- What it does: covers the corner behind and above the right hip pod of a walking aid, where the frame turns in toward the back, and seats the lower end of a fabric strap.
- Datum: hip axis; X back, Y down, Z away from the body.
- It lies on the body side of a flat fin at Z -12.7. The fin has M3 threads at X 14.0, Y -58.2 and X 40.4, Y -67.3.
- The strap, 1.6 thick, is clamped at the front thread under a 9 mm washer.
- From X 55 backward a frame bar passes below; its top is at Y -59.
- From about X 55 the cover should turn in toward the body by roughly 55 degrees.
- Strap pull: up to 10 N. Knocks from chairs and doors.
- Outdoors, -10 to 45 °C. 1,500 a year.

This is a light cover that gets knocked, so it is moulded in PA6, which is tough.

A flat root lies on the fin, and a wing turns in by 55 degrees through a bend of radius 22. Drawn square to the fin, the wing would stand steep in the mould. The draw is tilted by 35 degrees instead, so that root and wing lie 35 and 20 degrees off square to it and both release. The two 3.4 mm screw holes don't follow this draw and are drilled afterwards.

The root is 4.4 thick, solid under the strap and its washer. The wing is 5.5 thick, but pockets on the body side leave a skin of 2.7 and ribs of 1.2 at a pitch of 8 × 7. That keeps the wing stiff and most of it thin. The solid root, and a strip about 4 wide in the bend that stays 5.5 thick, are thick for PA6 and can sink, so the mould is to be gated at the root and packed long.

Without draft the pockets' walls, at 3 deep, would grip the core as the PA6 shrinks. They have 1 degree, opening toward the body; the ribs thin from 1.2 at the skin to 1.1 at their edge.

The outer edge has a 1.8 bevel. A raised point, 0.8 high, runs along the edge above the bar.

CAD program (FreeCAD, mm):

```python
"""Side link right."""

import math
import FreeCAD as App
import Part
from FreeCAD import Vector

EMBOSS = 0.8
POD_R = 42.5
POD = [(0, 0, POD_R), (60, 24, 34), (89, 55.5, 6), (50, 41.5, 20)]
POD_SEAM = -7.5
FIN_T = 5.2
LINK_SCREWS = [(32.5, 50.2), (60.5, 50)]
LINK_PULL, LINK_ROOT_T, LINK_T, LINK_SKIN, LINK_BEVEL = 35, 4.4, 5.5, 2.7, 1.8
LINK_PLAN = [(44, 0, 0), (57, 0, 22), (90, -47, 0)]  # outer face of the ribbed side link, from its root
LINK = [(6, 50.8, 2), (38, 63.5, 6), (77, 65, 8), (95, 76, 3), (89, 90, 3), (72, 89, 20), (46, 78, 6), (3.5, 60, 2)]  # seen along its draw
LINK_SPUR = [(48, 66.6, 0.4), (76, 67.4, 3), (86, 74, 0.6), (73, 71, 12)]  # the raised point along its lower edge
CELL_PITCH, CELL_RIB, CELL_SKEW = (8, 7), 1.2, 12
CLEARANCE = {2: 2.2, 3: 3.4, 4: 4.5, 5: 5.5}


def polar(r, degrees):
    return Vector(r * math.cos(math.radians(degrees)), r * math.sin(math.radians(degrees)), 0)


def tan(degrees):
    return math.tan(math.radians(degrees))


def facing(a, b):
    """The direction, in degrees, in which the tangent from circle a to circle b looks outward."""
    return math.degrees(math.atan2(b[1] - a[1], b[0] - a[0]) - math.acos((a[2] - b[2]) / math.dist(a[:2], b[:2])))


def hull(circles):
    """The face inside a taut line that runs anticlockwise round circles (x, y, r); a negative r is a hollow corner."""
    ways = [facing(a, b) for a, b in zip(circles, circles[1:] + circles[:1])]
    edges = []
    for k, (x, y, r) in enumerate(circles):
        come, go, (nx, ny, nr) = ways[k - 1], ways[k], circles[(k + 1) % len(circles)]
        turn = (go - come) % 360 if r > 0 else -((come - go) % 360)
        if r:
            edges.append(Part.Arc(*(Vector(x, y, 0) + polar(r, come + turn * f) for f in (0, 0.5, 1))).toShape())
        edges.append(Part.LineSegment(Vector(x, y, 0) + polar(r, go), Vector(nx, ny, 0) + polar(nr, go)).toShape())
    return Part.Face(Part.Wire(edges))


def outline(corners, inset=0):
    """A polygon with rounded corners (x, y, radius), drawn in by inset."""
    if sum(a[0] * b[1] - b[0] * a[1] for a, b in zip(corners, corners[1:] + corners[:1])) < 0:
        corners = corners[::-1]
    points, circles = [Vector(c[0], c[1], 0) for c in corners], []
    for k, corner in enumerate(corners):
        come = (points[k] - points[k - 1]).normalize()
        go = (points[(k + 1) % len(points)] - points[k]).normalize()
        side = math.copysign(1, come.cross(go).z)
        r = side * max(corner[2] - side * inset, 0.2) if len(corner) > 2 and corner[2] else 0
        centre = points[k] + Vector(0, 0, 1).cross(come + go) * ((inset + r) / (1 + come.dot(go)))
        circles.append((centre.x, centre.y, r))
    return hull(circles)


def oblong(w, h, r=0, x=0, y=0):
    return [(x - w / 2, y - h / 2, r), (x + w / 2, y - h / 2, r), (x + w / 2, y + h / 2, r), (x - w / 2, y + h / 2, r)]


def prism(sizes, z0, z1, inset=0, draft=0, on=App.Placement()):
    """An outline from z0 to z1; with draft it narrows toward z1."""
    if draft:
        ends = [(z0, inset), (z1, inset + abs(z1 - z0) * tan(draft))]
        solid = Part.makeLoft([outline(sizes, i).OuterWire.translated(Vector(0, 0, z)) for z, i in ends], True, True)
    else:
        solid = outline(sizes, inset).translated(Vector(0, 0, z0)).extrude(Vector(0, 0, z1 - z0))
    return solid.transformed(on.toMatrix())


def peg(d, z0, z1, at=(0, 0), on=App.Placement()):
    """A round boss or hole, d across."""
    solid = Part.makeCylinder(d / 2, abs(z1 - z0), Vector(at[0], at[1], z0), Vector(0, 0, z1 - z0))
    return solid.transformed(on.toMatrix())


UPPER_SIDE = facing(POD[-1], POD[0]) % 360
TOP_SIDE = App.Placement(Vector(0, 0, 0), App.Rotation(Vector(0, 0, 1), UPPER_SIDE - 90))  # X along the pod's upper side, Y square to it
LINK_FACE = POD_SEAM - FIN_T
LINK_DRAW = App.Placement(Vector(0, 0, LINK_FACE), App.Rotation(Vector(0, 1, 0), LINK_PULL))
PLAN = App.Placement(Vector(0, 0, LINK_FACE), App.Rotation(Vector(1, 0, 0), 90))


def link_behind(depth):
    """All that lies on the body side of a layer so deep under the link's outer face."""
    (x0, _, _), knee, (x1, z1, _) = LINK_PLAN
    bend = Vector(knee[0], knee[1], 0)
    far = bend + (Vector(x1, z1, 0) - bend) * 2.5
    return prism([(x0 - 120, 0), knee, (far.x, far.y), (x0 - 120, far.y)], -130, -20, depth, on=PLAN)


def link_cells():
    """The pockets between the link's ribs. Each opens by a degree toward the body, and has its nominal size at the skin."""
    (dx, dy), cells = CELL_PITCH, []
    field = outline(LINK, 2).common(outline(oblong(60, 60, 0, 85, 80)))
    room = prism(LINK, -10, 45, 1.35, 1, LINK_DRAW)  # it leaves a rim of 1.85 round them
    pull = App.Rotation(Vector(0, 0, 1), LINK_PULL)
    knee, end = (pull.multVec(Vector(p[0], p[1], 0)) for p in LINK_PLAN[1:])  # the wing's outer face, as (across, along) the draw
    for i in range(7):
        x = 52 + i * dx
        skin = knee.y + (x - knee.x) * (end.y - knee.y) / (end.x - knee.x) - LINK_SKIN
        for j in range(6):
            cell = oblong(dx - CELL_RIB, dy - CELL_RIB, 0.8, x, 58 + j * dy + i * dx * tan(CELL_SKEW))
            if any(face.Area > 7 for face in outline(cell).common(field).Faces):
                cells.append(prism(cell, skin - 8, skin + 8, -8 * tan(1), 1, LINK_DRAW).common(room))
    return cells


def link_root():
    return prism(oblong(108, 200), -40, 60, 0, 1, LINK_DRAW)


def mid_normal(face):
    u0, u1, v0, v1 = face.ParameterRange
    return face.normalAt((u0 + u1) / 2, (v0 + v1) / 2)


def side_link_moulding():
    link = prism(LINK, -10, 45, -0.5, 1, LINK_DRAW).common(link_behind(0)).Solids[0]
    draw = LINK_DRAW.Rotation.multVec(Vector(0, 0, 1))
    outer = [face for face in link.Faces if mid_normal(face).dot(draw) > 0.3]
    edges = [edge for face in outer for edge in face.Edges]
    rim = [edge for edge in edges if sum(edge.isSame(other) for other in edges) == 1]
    link = link.makeChamfer(LINK_BEVEL, rim)
    spur = prism(LINK_SPUR, -10, 45, -0.5, 1, LINK_DRAW).common(link_behind(-EMBOSS))
    link = link.fuse(spur).removeSplitter()
    link = link.cut(link_behind(LINK_T))
    link = link.cut(link_behind(LINK_ROOT_T).common(link_root()))
    under_skin = link_behind(LINK_SKIN)
    return link.cut([cell.common(under_skin) for cell in link_cells()]).removeSplitter()


def make_side_link_left():
    screws = [peg(CLEARANCE[3], LINK_FACE + 1, LINK_FACE - LINK_T, at, on=TOP_SIDE) for at in LINK_SCREWS]
    return side_link_moulding().cut(screws)


piece = make_side_link_left()

result = piece.mirror(Vector(0, 0, 0), Vector(0, 1, 0))
Part.show(result)
```
